- Travels along the latitude screw of a telescope mount and swings the head with it.
- The screw is M8 x 1, stainless steel, greased, and crosses the nut at right angles, at mid-length.
- The nut turns in a cross bore of an aluminium lug, which will be cut to suit it. The lug is 28 mm wide, rounded to 8 mm about the bore, and has a 10 mm slot in the middle for the screw.
- Fixed cheeks stand 1 mm from both sides of the lug. The mount tilts from 10 to 90 degrees of latitude, and from about 50 degrees up the nut's bore is out past the cheeks' edges.
- Load: 830 N along the screw, either way. At one end of travel the screw's tip is only 1.8 mm past the nut's axis.
- The nut must find its place along the bore by itself, so that the screw can be started easily.

A plain 10 mm nut would leave only 1 mm of metal beside an M8 thread. I make the body 11.95 mm thick, which leaves 2 mm beside the thread and still 2 mm of wall in the lug.

One end steps down to 9.95 mm over the last 5.8 mm. The step meets a shoulder in the lug's bore, so the nut slides in from one side and stops with its thread in the slot. The screw keeps it from coming out again, as it can shift only 1 mm sideways in the slot. The cheek can't do this, since it leaves the bore open above 50 degrees of latitude. At 27.6 mm long the nut lies 0.2 mm inside both faces of the lug when centred. Shifted by that 1 mm it stands out 0.8 mm, and still clears the cheek by 0.2 mm.

The thick body also helps at the end of travel, where about 7 mm of thread is still engaged.

Brass C360 runs well against a stainless screw and in an aluminium bore. The nut is turned from bar, cross drilled and tapped.

The model, in OpenSCAD:

```openscad
// Barrel nut.

$fn = 96;

PLAY = 0.05;
EDGE = 0.5;
CHEEK_Y = 15;
FRICTION_T = 1;
BLOCK_W = 2 * (CHEEK_Y - FRICTION_T);
NUT_D = 10;
NUT_L = BLOCK_W - 0.4;
NUT_BODY_D = 12;
NUT_STEP = 8;  // up to NUT_STEP above the screw's axis the nut is thicker, to leave metal beside the thread
STEP_EDGE = 0.3;
SCREW_M = 8;

half = NUT_L / 2;
body = NUT_BODY_D - PLAY;
end = NUT_D - PLAY;

module nut() {
    difference() {
        rotate_extrude()
            polygon([
                [0, -half],
                [body / 2 - EDGE, -half],
                [body / 2, -half + EDGE],
                [body / 2, NUT_STEP - STEP_EDGE],
                [body / 2 - STEP_EDGE, NUT_STEP],
                [end / 2, NUT_STEP],
                [end / 2, half - EDGE],
                [end / 2 - EDGE, half],
                [0, half]
            ]);
        rotate([0, 90, 0])
            cylinder(d = SCREW_M, h = 2 * NUT_D, center = true);
    }
}

nut();
```
